Ground crews steady a slung load with a 10 mm tag line, and need somewhere on each side of the drone to hang it. Design that hanging point.

It mounts on the outer face of a vertical channel web, 3 mm thick and 70 mm high. With the datum at the web's lower edge, the web has two 5.5 mm holes on one vertical line, at 14 and 34 mm. Screws can only be driven from inside the channel.

The line pulls down with up to 100 N and must not jump out when it goes slack. A folded arm passes outside, so stay within 110 mm of the web, and no more than 110 mm below its lower edge. It lives outdoors in rain and dust. Volume: 400 a year.

A flat profile does the whole job, so I laser-cut it from 9.53 mm 6061-T6 plate, then tumble and anodise it. That thickness leaves 2.3 mm of metal on each side of an M5 thread in the plate's edge. Two such threads, 12 mm deep, take screws from inside the channel.

The foot bears on 40 mm of web. From it a strip 13 to 15 mm wide slants down and out to a closed 14 mm eye, centred 80 mm out and 80 mm down with at least 8 mm of metal round it. The line is tied through the eye. An open notch with a 7.5 mm lip stops a slack line from sliding off, but not from jumping out: its mouth has to let the 10 mm line in, and the line then only has to rise 7.5 mm to leave.

At 100 N the strip's upper end sees 100 × 51 = 5,100 N·mm, or about 15 MPa. The upper screw pulls 8,000 × 30 / (30² + 10²) = 240 N. The hook ends 95 mm out and 95 mm down, inside the room given, and its free corners are rounded.

CAD program (build123d, mm):

```python
"""Side hook, drawn lying flat: x runs out from the web's outer face, y up from the web's lower edge."""

from build123d import *

PITCH = {3: 0.5, 4: 0.7, 5: 0.8, 6: 1.0, 8: 1.25}
HOOK_T, HOOK_SCREWS, HOOK_THREAD = 9.53, (14, 34), 12
HOOK_OUTLINE = [(0, 4), (0, 44), (22, 44), (66, -65), (95, -65), (95, -95), (64, -95), (22, 4)]
HOOK_EYE, HOOK_EYE_D = (80, -80), 14  # closed, so that a slack line can't jump out
UP = Location()
FROM_X = Rot(0, -90, 0)


def near(shapes, *points):
    return [shapes.sort_by_distance(point)[0] for point in points]


def rounded(points, radius=0, plane=Plane.XY):
    """A closed outline; radius is one number or one for each corner."""
    radii = radius if isinstance(radius, (list, tuple)) else [radius] * len(points)
    clockwise = sum((b[0] - a[0]) * (b[1] + a[1]) for a, b in zip(points, [*points[1:], points[0]])) > 0
    with BuildSketch(plane) as sketch:
        Polygon(*(points[::-1] if clockwise else points), align=None)
        for point, r in zip(points, radii):
            if r:
                fillet(near(sketch.vertices(), point), r)
    return sketch.sketch


def spun(points, place=UP):
    """The solid of a (radius, z) outline."""
    with BuildPart() as part:
        revolve(rounded(points, plane=Plane.XZ), Axis.Z)
    return place * part.part


def tapped(d, depth):
    """A blind tapped hole down from z = 0, drilled three pitches deeper."""
    core, end = (d - PITCH[d]) / 2, depth + 3 * PITCH[d]
    return spun([(0, 0), (d / 2, 0), (d / 2, -depth), (core, -depth), (core, -end), (0, -end - 0.36 * core)])


with BuildPart() as part:
    extrude(rounded(HOOK_OUTLINE, [0, 0, 12, 5, 14, 14, 12, 8]), HOOK_T / 2, both=True)
    with Locations(HOOK_EYE):
        Hole(HOOK_EYE_D / 2)
    with Locations(*[Pos(0, z, 0) * FROM_X for z in HOOK_SCREWS]):
        add(tapped(5, HOOK_THREAD), mode=Mode.SUBTRACT)

result = part.part
```
